A vertical axis needs a lid that closes its body and the motor housing behind, and that stops the slide. From the middle of the front face of the body's 8 mm back wall, x runs across and y forwards.

The body is 108 mm wide, from y -8 to 38, with M4 threads at (±28, -2) and (±28, 9). The housing continues back to y -90, with M3 threads at (±49, -13) and (±49, -85). In front a cover, 77 wide and 11.5 high inside, stands on y = 38 and ends flush with the lid's top. Its two M4 screws enter from the front at x ±16, 4 mm below that. A stop post with an M4 stud hangs at (28, 32.5) and can push up with 420 N. A sensor takes M3 at x -9.5 and -28.5, y 32.5. Yearly need: 300.

The cover's screws decide the thickness: eight millimetres leaves 2 mm on each side of the M4 threads that they need in the front edge. The stop would allow less. Its 420 N acts 23.5 mm in front of the nearest screws. If only half the lid's width resists, less a screw's counterbore, an 8 mm plate sees about 20 MPa, and 6061-T6 bears 240 MPa before it yields.

One plate, 108 mm wide, covers body and housing together. A nose 76.4 mm wide continues into the cover, with 0.3 mm of play at each side, closes its end and holds its screws. Where the nose meets the front edge, a cutter can't leave a sharp corner, so 7 mm round reliefs make room for the cover's legs.

M4 heads sink flush in 4 mm counterbores, and the housing's M3 screws are countersunk. It is milled from 6061 plate in two set-ups, tumbled and powder-coated.

The part in OpenSCAD (millimetres):

```openscad
// Z top cap.

$fn = 96;
eps = 0.01;

// [thread, size]
PITCH = [[2.5, 0.45], [3, 0.5], [4, 0.7], [5, 0.8], [6, 1], [8, 1.25]];
CORE = [[3, 2.5], [4, 3.3], [5, 4.2], [6, 5], [8, 6.8]];
CLEAR = [[3, 3.4], [4, 4.5], [5, 5.5], [6, 6.6], [8, 9]];
CBORE = [[3, 6.5], [4, 8], [5, 10], [6, 11]];
SUNK_HEAD = 2.24;  // ISO 10642: head over thread
GAUGE = 28;
BED_T = 8;
CARRIAGE_Z = 28;
CARRIAGE_T = 9;
CARRIAGE_TOP = CARRIAGE_Z + CARRIAGE_T;
END_Z = CARRIAGE_Z + CARRIAGE_T / 2;
BUFFER_Y = 28;  // the stop post's place across the lid
SENSOR_Y = 19;
SENSOR_HOLES = [-9.5, 9.5];
COVER_W = 82;
COVER_H = 14;
COVER_WALL = 2.5;
COVER_R = 6;
COVER_PLAY = 0.3;
COVER_SCREWS = [-16, 16];
COVER_Z = CARRIAGE_TOP + 1;
Z_HALF = 54;
Z_CAP_T = 8;
Z_CAP_RELIEF = 7;
Z_CAP_SCREWS = [for (x = [-GAUGE, GAUGE], y = [-2, 9]) [x, y]];
HOUSING_D = 82;
HOUSING_PORTS = [for (x = [5 - Z_HALF, Z_HALF - 5], y = [5, HOUSING_D - 5]) [x, y]];

function size(table, m) = lookup(m, table);

// A hole down along -z, with its mouth at the origin.
module drill(d, depth) {
    translate([0, 0, -depth])
        cylinder(d = d, h = depth + eps);
}

// Blind thread; the core drill runs three pitches further.
module tap(m, depth) {
    drill(m, depth);
    drill(size(CORE, m), depth + 3 * size(PITCH, m));
}

module counterbore(m, depth, through) {
    drill(size(CLEAR, m), through + eps);
    drill(size(CBORE, m), depth);
}

module countersink(m, through) {
    sink = (SUNK_HEAD - 1) * m / 2;
    drill(size(CLEAR, m), through + eps);
    translate([0, 0, -sink])
        cylinder(r1 = m / 2, r2 = SUNK_HEAD * m / 2 + eps, h = sink + eps);
}

// A rounded rectangle, given by its limits.
module panel(xs, ys, radius) {
    translate([xs[0] + radius, ys[0] + radius])
        offset(r = radius)
            square([xs[1] - xs[0] - 2 * radius, ys[1] - ys[0] - 2 * radius]);
}

// The inside of the cover, less any play; its legs run just past y = 0.
module cover_hollow(play = 0) {
    half = COVER_W / 2 - COVER_WALL - play;
    top = COVER_H - COVER_WALL;
    r = COVER_R - COVER_WALL + play;
    hull() {
        translate([-half, -eps])
            square([2 * half, 1]);
        for (x = [r - half, half - r])
            translate([x, top - r])
                circle(r);
    }
}

module outline() {
    relief_x = COVER_W / 2 - COVER_WALL - COVER_PLAY + Z_CAP_RELIEF / 2;
    difference() {
        union() {
            panel([-Z_HALF, Z_HALF], [-BED_T - HOUSING_D, COVER_Z], 1);
            translate([0, COVER_Z])
                cover_hollow(COVER_PLAY);
        }
        // room for the cutter
        for (x = [-relief_x, relief_x])
            translate([x, COVER_Z])
                circle(d = Z_CAP_RELIEF);
    }
}

difference() {
    linear_extrude(Z_CAP_T)
        outline();

    for (p = Z_CAP_SCREWS)
        translate([p[0], p[1], Z_CAP_T])
            counterbore(4, 4, Z_CAP_T);

    for (x = COVER_SCREWS)
        translate([x, COVER_Z + COVER_H - COVER_WALL, Z_CAP_T / 2])
            rotate([-90, 0, 0])
                tap(4, 9);

    translate([BUFFER_Y, END_Z, Z_CAP_T])
        drill(4, Z_CAP_T + eps);

    for (p = HOUSING_PORTS)
        translate([p[0], -BED_T - p[1], Z_CAP_T])
            countersink(3, Z_CAP_T);

    for (x = SENSOR_HOLES)
        translate([x - SENSOR_Y, END_Z, Z_CAP_T])
            drill(3, Z_CAP_T + eps);
}
```
